- The motor shaft of a robot's shoulder joint; leads run through its middle. Datum: the reducer's seat, plus toward the output, in mm.
- Wave generator: bore 16 with a flat 7 from the axis, from 4 to 12.
- Two bearings 17 × 26 × 5, from -4 to 1 and from -53 to -48. The front one takes thrust; a loose spacer fills 1 to 4.
- Magnet ring: bore 40, from -39 to -13, glued.
- Brake disc: the same bore and flat, from -66 to -57; it must slide.
- Encoder ring: bore 14, from -70 to -67.5.
- A 10 mm cable tube passes through at another speed. It runs in a plastic bush, 12 outside and 6 long, in the shaft's rear end.
- 2.5 N m at peak, about 400 rpm.
- Generator, brake disc and encoder ring must come off again. 60 a year.

Everything is threaded on from the two ends, so the diameters fall outward from the magnet's seat: 20, 17 and 16 mm to the front; 20, 17, 16 and 14 mm to the rear. A 43 mm collar stops the magnet ring, and a shoulder at -4 takes the front bearing's thrust.

Generator and encoder ring sit 0.03 mm tight, enough to hold and still be drawn off. The brake's seat is 0.04 mm under size, so the disc slides. One flat at each end carries the torque.

The 11 mm bore leaves 0.5 mm round the cable tube and opens to 12 mm for the bush. That leaves a wall of only 1 mm under the encoder ring and behind the brake's flat, the shaft's weakest places. It is turned from 7075-T6 bar, which is much lighter than steel under a 40 mm seat.

The part in CadQuery (millimetres):

```python
"""Large rotor shaft."""

import cadquery as cq

SLIP = 0.04  # play of a pilot or a running fit, taken off the shaft
TIGHT = 0.01  # interference of a bearing's seat, k5 or N7
FIRM = 0.03  # interference of a hub that nothing else holds
LEAD = 0.5  # lead-in chamfer

STACK = 26
WINDING = 5
ROTOR = 40
PLATE_T = 7
ENCODER_SEAT = 14
ROTOR_END = 16
ROTOR_FLAT = 7
ROTOR_BORE = 11
FRONT_BEARING = (-4, 1)
GENERATOR_Z = (4, 12)
LINER_BUSH = (12, 6)
LINER_BUSH_SEAT = 9
ROTOR_TAIL = 15

STACK_TOP = -8 - WINDING
STACK_END = STACK_TOP - STACK
PLATE_Z = STACK_END - WINDING - 4
BRAKE_Z = PLATE_Z - PLATE_T


def turned(*profile):
    """Revolves a closed profile of (diameter, z) about z; a third number chamfers that corner."""
    spots, points = [cq.Vector(p[0] / 2, p[1]) for p in profile], []
    for k, (spot, given) in enumerate(zip(spots, profile)):
        beside = spots[k - 1], spots[(k + 1) % len(spots)]
        points += [spot + (other - spot).normalized() * given[2] for other in beside] if len(given) > 2 else [spot]
    return cq.Workplane("XZ").polyline(points).close().revolve(360, (0, 0, 0), (0, 1, 0))


def rotor_shaft():
    """Wave generator and encoder ring are pressed on, and can be drawn off; the brake's disc slides."""
    front, slide, seat_d = ROTOR_END + FIRM, ROTOR_END - SLIP, ENCODER_SEAT + FIRM
    journal, land = 17 + TIGHT, ROTOR - 0.03
    step, tail, collar = BRAKE_Z - 12.5, BRAKE_Z - ROTOR_TAIL, FRONT_BEARING[0]
    nose = (GENERATOR_Z[0] - LEAD, GENERATOR_Z[1])
    shaft = turned(
        (ROTOR_BORE, nose[1]),
        (front, nose[1], LEAD),
        (front, nose[0]),
        (journal, nose[0], 0.2),
        (journal, collar),
        (20, collar),
        (20, STACK_TOP + 2),
        (ROTOR + 3, STACK_TOP + 2),
        (ROTOR + 3, STACK_TOP),
        (land, STACK_TOP),
        (land, STACK_END, LEAD),
        (20, STACK_END),
        (20, PLATE_Z),
        (journal, PLATE_Z),
        (journal, BRAKE_Z, 0.3),
        (slide, BRAKE_Z),
        (slide, step, LEAD),
        (seat_d, step),
        (seat_d, tail, 0.3),
        (LINER_BUSH[0], tail, 0.3),
        (LINER_BUSH[0], tail + LINER_BUSH_SEAT),
        (ROTOR_BORE, tail + LINER_BUSH_SEAT),
    )
    for bottom, top in (nose, (step, BRAKE_Z)):  # flats for the wave generator and the brake disc
        flat = cq.Workplane("XY", origin=(ROTOR_FLAT, 0, bottom)).box(
            10 - ROTOR_FLAT, ROTOR_END, top - bottom, centered=(False, True, False)
        )
        shaft = shaft.cut(flat)
    return shaft


result = rotor_shaft()
```
